Under an air shower's filter chamber lies a space that must be shut off from the clean air round it. Design the seal for that joint, 300 a year.

Sizes in mm; x from the passage wall, y from mid-depth. The chamber's flat floor covers x 79 to 271.8 and y ±376. It is screwed down on a flat sheet-steel deck, and spacers of 16 diameter hold the two 4 apart. The spacers stand at x 91, y 0, ±140, ±280; at x 100 and 235, y ±364; and at x 235, y 0, ±290.

Keep two openings uncovered: the fan outlet, x 117 to 243, y -248 to -92, and a 10 mm vent at x 180, y 170. The vent holds the enclosed space at the fan's suction, so the clean air outside is higher by about 380 + 50 + 35 = 465 Pa.

The seal is fitted to the floor on the bench, and the chamber is then slid into place. Temperature is -5 to 45 °C.

The seal is one closed ring, die cut from EPDM foam, because a joint between strips would be the likeliest leak. Its adhesive back holds it on the chamber's floor while that is slid in.

The foam is 6 mm thick and the spacers stop it at 4, a squeeze of one third. The spacers set this, so the fitter's torque doesn't matter.

The outline follows the floor, 192.8 x 752 mm. The window runs from x 109 to 246 and to y ±346. It frees the vent and clears the fan outlet by 3 mm at the back, leaving a rim of about 26 mm behind and 30 mm on the other sides.

Nine spacers fall within the rim and get 16 mm holes. Along the front and sides these sit toward the outer edge, so that 10 mm of unbroken foam remains between hole and window. The three spacers at x 235, y 0 and ±290 stand free in the window and need no holes.

CAD program (OpenSCAD, mm):

```openscad
// Plenum gasket. One ring without a joint; the screws squeeze it by a third, down to the spacers.

$fn = 96;

FAN_BOX = 280;
T = 1.2;
T_PLATE = 2;
RIB_DEPTH = 15;
PORT_GASKET = 6;
ROOF_SPACER = 16;
PLATE_FOOT_X = 105;
PLENUM_WIDTH = 700;
PLENUM_FOOT = 26;
BACK_FOOT = 18;
RIB_CLEAR = 10;
PLENUM_BACK = FAN_BOX - T - RIB_DEPTH - RIB_CLEAR;
PLATE_SCREWS = [for (y = [-280, -140, 0, 140, 280]) [91, y]];
PLENUM_SCREWS = [for (x = [100, 235], y = [-364, 364]) [x, y]];
GASKET_WINDOW = [[109, 246], [-346, 346]];

eps = 0.01;

// A box between two x, two y and two z.
module block(xs, ys, zs) {
    translate([min(xs), min(ys), min(zs)])
        cube([abs(xs[1] - xs[0]), abs(ys[1] - ys[0]), abs(zs[1] - zs[0])]);
}

module holes(d, points, depth) {
    for (p = points)
        translate([p[0], p[1], -eps])
            cylinder(d = d, h = depth + 2 * eps);
}

// The outline of the chamber's floor.
module plenum_plan() {
    front = PLATE_FOOT_X - PLENUM_FOOT;
    back = PLENUM_BACK + BACK_FOOT;
    translate([(front + back) / 2, 0])
        offset(r = T_PLATE) offset(delta = -T_PLATE)
            square([back - front, PLENUM_WIDTH + 2 * PLENUM_FOOT], center = true);
}

difference() {
    linear_extrude(PORT_GASKET) plenum_plan();
    block(GASKET_WINDOW[0], GASKET_WINDOW[1], [-eps, PORT_GASKET + eps]);
    holes(ROOF_SPACER, concat(PLATE_SCREWS, PLENUM_SCREWS), PORT_GASKET);
}
```
